Each leg of a wearable chair ends in a bare metal tube and needs something that grips the floor.

Requirements:
- Tube: 22 mm outside diameter, its end closed by a flush plug. 28 mm of it is free below the strut's wider end.
- Load: up to 1,470 N along the leg in the static proof; about 490 N in daily use.
- The seated leg leans 31 to 36 degrees from upright, depending on the setting, and the wearer rocks it. Standing, it can be upright.
- Hard indoor floors; must not mark the tube or rattle.
- Worn feet are replaced by hand, without glue.
- 40,000 a year, plus spares.

A flat-soled ferrule would stand on its edge whenever the leg leans. This sole has only a 12 mm flat in the middle and then rolls up in an 11 mm radius to the full 34 mm width. At 36 degrees it touches 6 + 11 × sin 36° = 12.5 mm from the axis, still well within the round.

Natural rubber gives the grip, and it is pressed in a shut mould that parts at the widest line. Under the tube's end lie 7 mm of rubber. On an upright leg the proof load there is 1,470 / 380 mm² = 3.9 MPa, and the closed tube end keeps it from punching through. At 36 degrees the load comes in at one side of the tube's rim, with only 4.8 mm of rubber between rim and floor. Even if half the tube's end still carried, the proof load would press with 1,470 / 190 mm² = 7.7 MPa, and a sharp rim can cut in. So the tube's outer edge must be rounded by about 0.5 mm, and a foot must be proof-loaded at this lean before the series mould is made.

The socket is 21 mm across on a 22 mm tube and 17 mm deep, so the foot holds by its own stretch and can be pulled off. A small bevel at the mouth starts it on the tube. Above the belly it tapers to 27 mm. Three ring grooves, 1.5 mm wide and about 1.2 mm deep, form the tread, and the outermost lies near the leaning contact.

The model, in CadQuery:

```python
"""Foot. A rubber ferrule with a round sole, which grips when the leg leans. z runs up the leg from the floor under the sole; the tube's end rests at z = 7."""

import math
import cadquery as cq

KNEE_Z = 540  # the knee's axis above the floor, with the leg upright at its middle height
BUTTON_Z = -262
STRUT_END = -243
STUB_D = 22
STUB_L = 28
FOOT_D, FOOT_H, FOOT_NECK, FOOT_FLAT, FOOT_BELLY, FOOT_GRIP = 34, 24, 27, 12, 11, 0.5
FOOT_SOLE = KNEE_Z + BUTTON_Z + STRUT_END - STUB_L
TREAD_R, TREAD_W, TREAD_DEPTH = (3.5, 8, 12), 1.5, 1.2

bore, round_r = STUB_D / 2 - FOOT_GRIP, (FOOT_D - FOOT_FLAT) / 2
round_mid = (
    FOOT_FLAT / 2 + round_r * math.sin(math.pi / 4),
    round_r * (1 - math.cos(math.pi / 4)),
)

profile = (
    cq.Sketch()
    .segment((FOOT_D / 2, FOOT_BELLY), (FOOT_NECK / 2, FOOT_H))
    .segment((bore + 1, FOOT_H))
    .segment((bore, FOOT_H - 1.5))
    .segment((bore, FOOT_SOLE))
    .segment((0, FOOT_SOLE))
    .segment((0, 0))
    .segment((FOOT_FLAT / 2, 0))
    .arc((FOOT_FLAT / 2, 0), round_mid, (FOOT_D / 2, FOOT_BELLY))
    .assemble()
)
for r in TREAD_R:
    sole = round_r - math.sqrt(round_r**2 - max(r - FOOT_FLAT / 2, 0) ** 2)
    top = sole + TREAD_DEPTH
    profile = profile.push([(r, (top - 1) / 2)]).rect(TREAD_W, top + 1, mode="s").reset()

foot = cq.Workplane("XZ").placeSketch(profile).revolve(360, (0, 0, 0), (0, 1, 0))

result = foot
```
